Four of these tie a drone's splayed landing legs to its crossbars. Origin where the two tube axes cross; x runs inboard along the crossbar, z up.
- Leg: aluminium tube, 30 mm, undrilled here, passing straight through. Its upper end leans 9.85° from z toward +x.
- Crossbar: aluminium tube, 18 mm, starting at x = 20, with a 4.5 mm hole through it along y at x = 42.
- In a hard landing the leg pushes outward with about 200 N along the crossbar.
- The clamp must not slide on the leg, and goes on over its end before the leg is fitted.
- Mud, rain, stones; -20 to 50 °C.
- One part for all four corners: 400 a year.

Two bores that meet at an odd angle would need a costly mould with cores. Sintered PA12 takes the shape as it is, and won't corrode or mark the tubes.

The leg must stay undrilled, so it is held by friction. A 1.5 mm slit runs from the leg's bore through the web and the crossbar's sleeve, and two M4 screws in the 10 mm web close it. The leg's sleeve is 58 mm long to resist rocking. Walls are 3 mm, and the bores have 0.1 mm of play before clamping.

The crossbar has a hole, so a third M4 screw passes through it and takes the push positively. An 11 mm boss leaves about 3.5 mm of nylon on each side of the tube there: 200 / (4 × 6.9) = 7 MPa. The web joins the two sleeves.

CAD program (CadQuery, mm):

```python
"""Tee clamp. x runs along the crossbar."""

import math
import cadquery as cq

CLEAR = {3: 3.4, 4: 4.5, 5: 5.5, 6: 6.6, 8: 9}
SKID_D = 30
SPLAY = 10
BAR_D = 18
BAR_START = 20
BAR_SCREW = 42
TEE_SCREWS, TEE_WEB = [(27, 19), (21, -19)], 10
RAKE = math.degrees(math.atan(math.sin(math.radians(SPLAY))))


def leg(d, height):
    """A cylinder along the raked leg, centred on the origin."""
    return cq.Workplane("XY").cylinder(height, d / 2).rotate((0, 0, 0), (0, 1, 0), RAKE)


bar = cq.Workplane("YZ").circle(BAR_D / 2 + 3).extrude(52)
web = (
    cq.Workplane("XZ")
    .polyline([(5, -27), (26, -27), (38, -8), (40, 8), (32, 26), (12, 26)])
    .close()
    .extrude(TEE_WEB / 2, both=True)
    .edges("|Y")
    .edges(cq.selectors.BoxSelector((25, -1, -28), (33, 1, 27)))
    .fillet(5)
)
boss = (
    cq.Workplane("XZ")
    .center(BAR_SCREW, 0)
    .circle(11 / 2)
    .extrude(BAR_D / 2 + 3.5, both=True)
)

bore = (
    cq.Workplane("YZ", origin=(BAR_START, 0, 0))
    .circle((BAR_D + 0.1) / 2)
    .extrude(52 - BAR_START)
)
slit = cq.Workplane("XY").box(60, 1.5, 80).translate((30, 0, 0))
screws = (
    cq.Workplane("XZ")
    .pushPoints([*TEE_SCREWS, (BAR_SCREW, 0)])
    .circle(CLEAR[4] / 2)
    .extrude(20, both=True)
)

tee = (
    leg(SKID_D + 6, 58)
    .union(bar)
    .union(web)
    .union(boss)
    .cut(leg(SKID_D + 0.1, 80))
    .cut(bore)
    .cut(slit)
    .cut(screws)
)

result = tee
```
